Heights count from the crankcase deck.
- Sheds the heat of a 1.6 kW air-cooled model engine and clamps its combustion button.
- Button: 33 mm flange with its top at 5.3 mm; 13 mm boss up to 12.5 mm.
- The glow plug's 8 mm hexagon is at 13-16 mm and needs a socket wrench from above.
- Four M3 x 16 cap screws at 13.5 mm radius, 45 degrees from the crank axis. The deck threads are 7.5 mm deep.
- The engine's mount screws are 41 mm below the deck, at 10.5 mm along and 18.5 mm across from the cylinder axis. A ball-end driver must reach them from above.
- Room: 62 mm across, up to 45 mm high.
- 4,000 a year.

Fin area decides the shape, and conductivity the material: 6061-T6 aluminium, turned and black anodised. Seven grooves 3 mm wide leave eight fins, most of them 1.4 mm thick. The head is 55.5 mm across and 32.5 mm high.

The underside has a 4.8 mm deep recess over the button. The rim's underside stays 0.5 mm above deck level and touches nothing, so all the screw force reaches the button.

A 23 mm well gives the plug wrench room. Its floor is 4.7 mm thick and takes the screw heads, which leaves 6 mm of thread in the deck. The screw wells and two 5 mm notches break into the middle grooves and open the well to the air between the fins. The lowest and highest grooves are shallower, to keep metal round the recess and the well's flared mouth.

Four 7.9 mm scallops lean out 9 degrees. They aim a ball-end driver at the mount screws.

The model, in CadQuery:

```python
"""Cooling head, upright, with z = 0 at its underside, 0.5 mm above the deck.

LINER_TOP, SQUISH_Z and HEAD_Z count from the crank axis, 45 mm below the deck.
"""

import math

import cadquery as cq

LINER_TOP = 47
SHIM = 0.3
SPIGOT_H, BUTTON_D, BUTTON_H, BUTTON_BOSS = 2, 33, 5, 13
SQUISH_Z = LINER_TOP + SHIM - SPIGOT_H
HEAD_SCREW_AT, HEAD_SCREW_HOLE = 13.5, 3.3
HEAD_Z, HEAD_H, HEAD_D, WELL_D, WELL_FLOOR = 45.5, 32.5, 55.5, 23, 9.5
HEAD_FOOT_D, HEAD_BEND_Z, HEAD_BEND_R = 51, 19, 60
HEAD_FIN, HEAD_GAP, HEAD_ROOTS = 1.4, 3, [37, 35, 29, 29, 29, 29, 37]
HEAD_GROOVES = [(d, HEAD_FIN + k * (HEAD_FIN + HEAD_GAP), HEAD_GAP) for k, d in enumerate(HEAD_ROOTS)]
HEAD_RECESS_D, HEAD_RECESS_H = BUTTON_D + 0.1, SQUISH_Z + BUTTON_H - HEAD_Z
HEAD_HOLE, SCREW_WELL, VENT_D = BUTTON_BOSS + 0.5, 5.8, 5
SCALLOP_D, SCALLOP_AT, SCALLOP_LEAN, SCALLOP_ANGLES = 7.938, 27.5, 9, (60, 120, 240, 300)  # lets a ball-end driver reach the mount screws

# The flank leans out from the foot and bends into the upright rim
flank = math.atan2((HEAD_D - HEAD_FOOT_D) / 2, HEAD_BEND_Z)
bend = HEAD_BEND_R * math.tan(flank / 2)
head = (
    cq.Workplane("XZ")
    .lineTo(HEAD_FOOT_D / 2, 0)
    .lineTo(HEAD_D / 2 - bend * math.sin(flank), HEAD_BEND_Z - bend * math.cos(flank))
    .tangentArcPoint((HEAD_D / 2, HEAD_BEND_Z + bend), relative=False)
    .lineTo(HEAD_D / 2, HEAD_H - 0.3)
    .lineTo(HEAD_D / 2 - 0.3, HEAD_H)
    .lineTo(0, HEAD_H)
    .close()
    .revolve(360, (0, 0, 0), (0, 1, 0))
)

scallop = (
    cq.Workplane("XY", origin=(0, 0, -2))
    .circle(SCALLOP_D / 2)
    .extrude(HEAD_H + 4)
    .rotate((0, 0, 0), (0, 1, 0), SCALLOP_LEAN)
    .translate((SCALLOP_AT, 0, 0))
)
for angle in SCALLOP_ANGLES:
    head = head.cut(scallop.rotate((0, 0, 0), (0, 0, 1), angle))

# Button recess, centre hole and well
bore = (
    cq.Workplane("XZ")
    .polyline([
        (0, 0),
        (HEAD_RECESS_D / 2, 0),
        (HEAD_RECESS_D / 2, HEAD_RECESS_H),
        (HEAD_HOLE / 2, HEAD_RECESS_H),
        (HEAD_HOLE / 2, WELL_FLOOR),
        (WELL_D / 2, WELL_FLOOR),
        (WELL_D / 2, HEAD_H - 3),
        (33 / 2, HEAD_H),
        (0, HEAD_H),
    ])
    .close()
    .revolve(360, (0, 0, 0), (0, 1, 0))
)
head = head.cut(bore)

# Screw holes and vents
floor = cq.Workplane("XY", origin=(0, 0, WELL_FLOOR))
screws = floor.polarArray(HEAD_SCREW_AT, 45, 360, 4)
head = (
    head
    .cut(screws.circle(SCREW_WELL / 2).extrude(HEAD_H - WELL_FLOOR))
    .cut(screws.circle(HEAD_SCREW_HOLE / 2).extrude(-WELL_FLOOR))
    .cut(floor.polarArray(HEAD_SCREW_AT, 0, 360, 2).circle(VENT_D / 2).extrude(HEAD_H - WELL_FLOOR))
)

for root, z, width in HEAD_GROOVES:
    groove = cq.Workplane("XY", origin=(0, 0, z)).circle(HEAD_D / 2 + 1).circle(root / 2).extrude(width)
    head = head.cut(groove)

result = head
```
